On the shaft of a tow tractor's traction motor, this gear drives a left-handed helical wheel of 111 teeth, module 1.25, helix 20°, 20 mm wide and case-hardened, at a centre distance of 87.13 mm, to give a reduction of 5.55. The motor shaft is 12 mm across with a 4 x 4 x 18 mm key, and its 20 mm shoulder lies 1 mm above the wheel's upper face; the shaft ends 21.5 mm below that shoulder, where an M4 screw and an 18 mm washer clamp the gear. It turns at 2,250 rpm in gear oil, carries 8.4 N·m steadily and 13.4 N·m at peak in both directions, and must pass down through a 50 mm bore with the motor; we need 150 a year.

The ratio and centre distance give 20 teeth, right-handed, on a pitch diameter of 26.6 mm. At peak the teeth carry 13.4/0.0133 = 1,010 N, about 120 MPa at the root. Each tooth meets the wheel 5.55 times as often as a wheel tooth meets the pinion, so wear decides the material: 16MnCr5, hobbed and case-hardened like its mate.

The face is 22 mm, 1 mm past the wheel on each side, so small height errors don't shorten the contact. It also stands 0.5 mm past the shaft's end, so the washer clamps it against the shoulder and holds the helix's thrust, 1,010 x tan 20° = 370 N at peak, which reverses with the torque.

The weak place in a small keyed pinion is the steel over the keyway. The root circle is 11.74 mm from the axis and the keyway's corners are 8.05 mm from it, which leaves 3.7 mm, about three modules. That allows a key without cutting the teeth into the shaft.

The tips are 29.1 mm across and pass the 50 mm bore. Lead-ins of 0.5 mm at both ends of the bore help it onto the shaft.

The model, in build123d:

```python
"""Motor pinion."""

import math
from build123d import *

HELIX_M = 1.25
HELIX = 20
MOTOR_TEETH = 20
BACKLASH = 0.12
MOTOR_KEY = (4, 4, 18)
KEY_DEPTHS = {3: (1.8, 1.4), 4: (2.5, 1.8), 5: (3, 2.3), 6: (3.5, 2.8), 8: (4, 3.3), 12: (5, 3.3)}  # in the shaft, in the hub
MOTOR_PINION_FACE, MOTOR_PINION_BORE = 22, 12
BORE_LEAD = 0.5
CUT = Mode.SUBTRACT


def polar(r, angle):
    return r * math.cos(math.radians(angle)), r * math.sin(math.radians(angle))


def span(size, mid=0):
    return mid - size / 2, mid + size / 2


def outline(points, plane=Plane.XY):
    """A sketch through corners (u, v) or (u, v, radius)."""
    flat = [p[:2] for p in points]
    if sum(a[0] * b[1] - b[0] * a[1] for a, b in zip(flat, flat[1:] + flat[:1])) < 0:
        flat.reverse()
    with BuildSketch(plane) as s:
        Polygon(*flat, align=None)
        for u, v, r in (p for p in points if len(p) > 2 and p[2]):
            fillet(s.vertices().sort_by_distance((u, v, 0))[0], r)
    return s.sketch


def half_section(points):
    """A sketch of (radius, z) corners to revolve about Z."""
    return outline(points, Plane.XZ)


def block(xs, ys, zs, mode=Mode.ADD):
    with Locations((min(xs), min(ys), min(zs))):
        Box(*(abs(b - a) for a, b in (xs, ys, zs)), align=Align.MIN, mode=mode)


def keyway_top(bore, key):
    return bore / 2 + KEY_DEPTHS[key[0]][1]


def keyed_bore(bore, key, zs):
    """A bore along Z with a lead-in at each end and a keyway on +X."""
    r, lead = bore / 2, BORE_LEAD
    revolve(half_section([(0, zs[0]), (r + lead, zs[0]), (r, zs[0] + lead), (r, zs[1] - lead), (r + lead, zs[1]), (0, zs[1])]), Axis.Z, mode=CUT)
    block((0, keyway_top(bore, key)), span(key[0]), zs, CUT)


def flank(module, teeth, shift=0, helix=0, addendum=1):
    """(radius, half angle of the tooth) from root to tip of a 20 degree involute."""
    lean = math.cos(math.radians(helix))
    pressure = math.atan(math.tan(math.radians(20)) / lean)
    pitch = module * teeth / 2 / lean
    base, root, tip = pitch * math.cos(pressure), pitch + module * (shift - addendum - 0.25), pitch + module * (shift + addendum)
    thick = module * (math.pi / 2 + 2 * shift * math.tan(math.radians(20))) / lean - BACKLASH
    half = lambda r: thick / 2 / pitch + math.tan(pressure) - pressure - math.tan(a := math.acos(min(base / r, 1))) + a
    foot = max(base, root)
    return [(r, half(r)) for r in ([root] if root < base else []) + [foot, (foot + tip) / 2, tip]]


def gear_section(module, teeth, z, helix=0, turn=0):
    """A gear's outline with a tooth on +X."""
    side, step, edges = flank(module, teeth, helix=helix), 2 * math.pi / teeth, []
    for k in range(teeth):
        at = lambda r, a: Vector(*polar(r, math.degrees(k * step + a) + turn), z)
        up, down = [at(r, -a) for r, a in side], [at(r, a) for r, a in side[::-1]]
        edges += [Edge.make_line(*up[:2])] * (len(side) > 3) + [Edge.make_three_point_arc(*up[-3:]), Edge.make_three_point_arc(up[-1], at(side[-1][0], 0), down[0])]
        edges += [Edge.make_three_point_arc(*down[:3])] + [Edge.make_line(*down[-2:])] * (len(side) > 3)
        edges.append(Edge.make_three_point_arc(down[-1], at(side[0][0], step / 2), at(side[0][0], step - side[0][1])))
    return Face(Wire(edges))


def helical_teeth(teeth, face, helix):
    """A helical wheel about z = 0; a positive helix is right-handed."""
    twist = math.degrees(face * math.sin(math.radians(helix)) / (HELIX_M * teeth / 2))
    return Solid.extrude_linear_with_rotation(gear_section(HELIX_M, teeth, -face / 2, abs(helix), -twist / 2), (0, 0, 0), (0, 0, face), twist)


with BuildPart() as p:
    add(helical_teeth(MOTOR_TEETH, MOTOR_PINION_FACE, HELIX))
    keyed_bore(MOTOR_PINION_BORE, MOTOR_KEY, span(MOTOR_PINION_FACE))

result = p.part
```
